This part turns with the tilt motor of a camera head and carries two shelves. Dimensions are from the tilt axis, with the camera level; three a year.

- Motor face: spigot 50 mm in diameter, standing 3 mm out of the fixed housing; four M5 threads on a 38 mm circle; a 4 mm dowel 19 mm behind the axis; a central cable.
- End stop: an 8 mm pin, 12 mm long, runs in a groove 6 mm deep in the motor, 34 mm ahead of the axis and 25 mm below it.
- Shelves: 15 mm thick and 160 mm wide, each with two M6 threads in its edge, 138 mm apart. The camera shelf's top is at −20 mm and must adjust by 12 mm up and down for balance. The lower one is fixed, its top at −84 mm.
- A motion sensor needs two M3 threads 28 mm apart, 46 mm above the axis.
- Load: 18 kg, 80 mm from the part, at 3 g.

All the interfaces lie on one flat face or its back, so the cradle is a 12 mm plate, milled from 6061-T6. The motor's seat needs a true 50 mm recess, 2 mm deep, which a laser can't cut. It keeps the plate 1 mm clear of the motor's housing.

The plate is as wide as the shelves, 160 mm, and ends at −99 mm, level with the lower shelf's underside. Above the axis it narrows to 60 mm, where only the sensor needs support.

Two upright slots, 6.6 mm wide with 24 mm of travel, let the camera shelf move 12 mm each way. With screw heads standing on the plate's back it would rise only 2.3 mm: the two lower motor screws' heads reach 17.7 mm below the axis. So the four M5 holes are counterbored from the back, 10 mm in diameter and 5.5 mm deep, which sinks the 5 mm heads by 0.5 mm. That leaves 4.5 mm under the heads, and M5 x 12 screws have 7.5 mm of thread in the motor. They are tightened before the shelf is raised, because it then covers the lower two. Before the shelf is lowered by more than 1 mm, the camera is slid 3 mm outward on it: the sensor's screw heads stand 13 mm out of the plate, and the camera's side is only 11 mm away. That puts at most 0.5 N m on the roll axis. The lower shelf has plain holes. At the slots, 18 kg at 3 g and 80 mm gives 42 N m on 3,520 mm³, or 12 MPa. Level with the lower counterbores, the 105 mm of full plate outside the recess alone has 2,520 mm³, or 17 MPa, so the plate is chosen for stiffness.

The stop pin is pressed 6 mm deep and stands out 6 mm. Past the 1 mm gap, 5 mm of it runs in the groove, 1 mm clear of the floor. An 18 mm hole passes the cable. Black anodised.

The part in CadQuery (millimetres):

```python
"""Rear cradle. The origin is on the tilt axis, in the plate's motor side; x runs back, y up and z toward the motor."""

import math
import cadquery as cq

SIDES = (-1, 1)
LEAD_IN = 0.5
CLEAR = {3: 3.4, 4: 4.5, 5: 5.5, 6: 6.6, 8: 9, 10: 11, 12: 13}
STOP_R = 42
STOP_DEPTH = 6
STOP_DOWEL = (8, 12)
STOP_SWING = 200
PILOT_D = 50
PILOT_DEPTH = 2
HUB_WALL = 12
OUTPUT_CIRCLE = 38
HEAD_SINK = (10, 5.5)  # counterbores for the motor screws' heads: diameter and depth
PLATFORM_T = 15
PLATFORM_WIDTH = 160
PLATFORM_SCREWS = 69
REAR_PLATFORM_Z = -20
TILT_UP = 46
SENSOR_AT, SENSOR_SPAN = 46, 14
REAR_SHELF_Z = -84


def polar(r, angle):
    return r * math.cos(math.radians(angle)), r * math.sin(math.radians(angle))


SENSOR_HOLES = [(s * SENSOR_SPAN, SENSOR_AT) for s in SIDES]
TILT_SPAN = (-TILT_UP, STOP_SWING - TILT_UP)
TILT_STOP = 270 - sum(TILT_SPAN) / 2
platform = REAR_PLATFORM_Z
shelf = REAR_SHELF_Z

half_width = PLATFORM_WIDTH / 2
bottom = shelf - PLATFORM_T

plate = (
    cq.Workplane("XY")
    .polyline([
        (30, 64), (half_width, 26), (half_width, bottom),
        (-half_width, bottom), (-half_width, 26), (-30, 64),
    ])
    .close()
    .extrude(-HUB_WALL)
    .edges("|Z and (not <Y)").fillet(12)
    .edges("|Z and <Y").fillet(5)
)

# Pilot and cable way
plate = (
    plate.faces(">Z").workplane(origin=(0, 0, 0))
    .cboreHole(18, PILOT_D, PILOT_DEPTH)
    .faces(">Z").edges(cq.selectors.RadiusNthSelector(-1)).chamfer(LEAD_IN)
)

# Platform slots, shelf screws, stop pin, dowel and sensor holes
plate = (
    plate.faces(">Z").workplane(origin=(0, 0, 0))
    .pushPoints([(s * PLATFORM_SCREWS, platform - PLATFORM_T / 2) for s in SIDES])
    .slot2D(24 + CLEAR[6], CLEAR[6], 90)
    .cutBlind(-HUB_WALL)
    .faces(">Z").workplane(origin=(0, 0, 0))
    .pushPoints([(s * PLATFORM_SCREWS, shelf - PLATFORM_T / 2) for s in SIDES])
    .hole(CLEAR[6])
    .faces(">Z").workplane(origin=(0, 0, 0))
    .pushPoints([polar(STOP_R, TILT_STOP)])
    .cboreHole(
        STOP_DOWEL[0] - 0.2,
        STOP_DOWEL[0],
        STOP_DOWEL[1] - STOP_DEPTH,
        depth=STOP_DOWEL[1] - STOP_DEPTH + 1,
    )
    .faces(">Z").workplane(origin=(0, 0, 0))
    .pushPoints([(OUTPUT_CIRCLE / 2, 0)])
    .hole(4.1)
    .faces(">Z").workplane(origin=(0, 0, 0))
    .pushPoints(SENSOR_HOLES)
    .hole(3)
)

# Motor screws, with their heads sunk because the camera shelf slides over the lower two
plate = (
    plate.faces("<Z").workplane(origin=(0, 0, 0))
    .polarArray(OUTPUT_CIRCLE / 2, 45, 360, 4)
    .cboreHole(CLEAR[5], *HEAD_SINK)
)

result = plate
```
